Filtered exhaust in a cordless vacuum wand, 0.6 l/min, must pass from the filter's spout into a duct in the removable end cap, through a part that also holds the spout. Its datum is the housing's axis, with y to the back, and the middle plane of its chassis pocket, which is 22.5 mm wide and 4.5 mm long with a floor at y −5.2 mm: the 12 mm spout comes down at y 2.5 mm from the filter's underside at +4.5 mm to −3 mm, with a slot 3.4 mm wide right across it at 45 degrees between +x and +y; the 1.8 mm duct opens upward at x 4.2, y 12.95 mm, height −6.5 mm; above the pocket, from about +2.5 mm, a chassis wall backs the part at each side, from x ±7.7 mm outward; and the housing's bore is 31.1 mm across. Closing the cap must seal the duct and push the chassis up against its stops, again after every battery change, on 2,000 wands a year.

One piece of rubber can hold the spout, turn the air toward the duct and act as the spring that seats the chassis. I compression-mould it in EPDM.

A plate 23 mm wide and 5 mm thick is squeezed into the pocket by 0.5 mm each way. Its blind socket is 11.5 mm across, so it grips and seals the 12 mm spout. A collar round the socket reaches up to the filter's underside and cushions it.

A 2 mm passage runs through the middle of the plate, from the spout's slot to a leg at the back. A side pin forms it from the plate's flat side, and the spout's solid wall then blanks off the open front end.

The leg is 3.8 mm thick with a 1.8 mm bore. It ends at −7.3 mm, so the cap pushes its end up by 0.8 mm. That is 17% of its free length, but the leg is shortened by less: no chassis wall stands right over it, so the plate bends and takes part of the 0.8 mm. Seal and push are to be tested.

The model, in FreeCAD:

```python
"""Outlet boot. It holds the filter's spout in a blind socket and leads the air to a leg that seals on the cap's duct and presses the chassis against its stops."""

import FreeCAD as App
import Part
from FreeCAD import Vector

CAP_TOP = 54
DUCT_X, DUCT_Y, DUCT_D, DUCT_BORE = 4.2, 12.95, 3.6, 1.8
DECK_Y = -5.2
PUMP_Y = 2.5
MOTOR_D = 12
MOUNT_W, MOUNT_R, MOUNT_T, MOUNT_SQUEEZE = 23, 14.9, 5, 0.5
BUFFER_D = 14.4
BUFFER_H = 2
BOOT_Z = 60.5
BOOT_SQUEEZE = 0.8
SPOUT_L = 7.5


def boot_passage(start):
    """Cored from the flat side, where the filter's spout blanks it off."""
    return Part.makeCylinder((DUCT_BORE + 0.2) / 2, DUCT_Y - start, Vector(DUCT_X, start, 0), Vector(0, 1, 0))


top = MOUNT_T / 2 + BUFFER_H
leg_end = CAP_TOP - BOOT_SQUEEZE - BOOT_Z

mount = Part.makeCylinder(MOUNT_R, MOUNT_T, Vector(0, 0, -MOUNT_T / 2)).common(
    Part.makeBox(MOUNT_W, 2 * MOUNT_R, MOUNT_T, Vector(-MOUNT_W / 2, DECK_Y, -MOUNT_T / 2))
)
mount = mount.makeFillet(0.6, [e for e in mount.Edges if e.BoundBox.ZLength > MOUNT_T / 2])

buffer = Part.makeCylinder(BUFFER_D / 2, 2 * top, Vector(0, PUMP_Y, -top))
leg = Part.makeCylinder((DUCT_D + 0.2) / 2, MOUNT_T / 2 - leg_end, Vector(DUCT_X, DUCT_Y, leg_end))
boot = mount.multiFuse([buffer, leg]).removeSplitter()

socket_r = (MOTOR_D - MOUNT_SQUEEZE) / 2
socket_l = SPOUT_L + 0.2
boot = boot.cut(Part.makeCylinder(socket_r, socket_l, Vector(0, PUMP_Y, top - socket_l)))
boot = boot.cut(Part.makeCone(socket_r, socket_r + 0.5, 0.5, Vector(0, PUMP_Y, top - 0.5)))  # lead-in
boot = boot.cut(Part.makeCylinder(DUCT_BORE / 2, 1.1 - leg_end, Vector(DUCT_X, DUCT_Y, leg_end)))
boot = boot.cut(boot_passage(DECK_Y))

result = boot.removeSplitter()
Part.show(result)
```
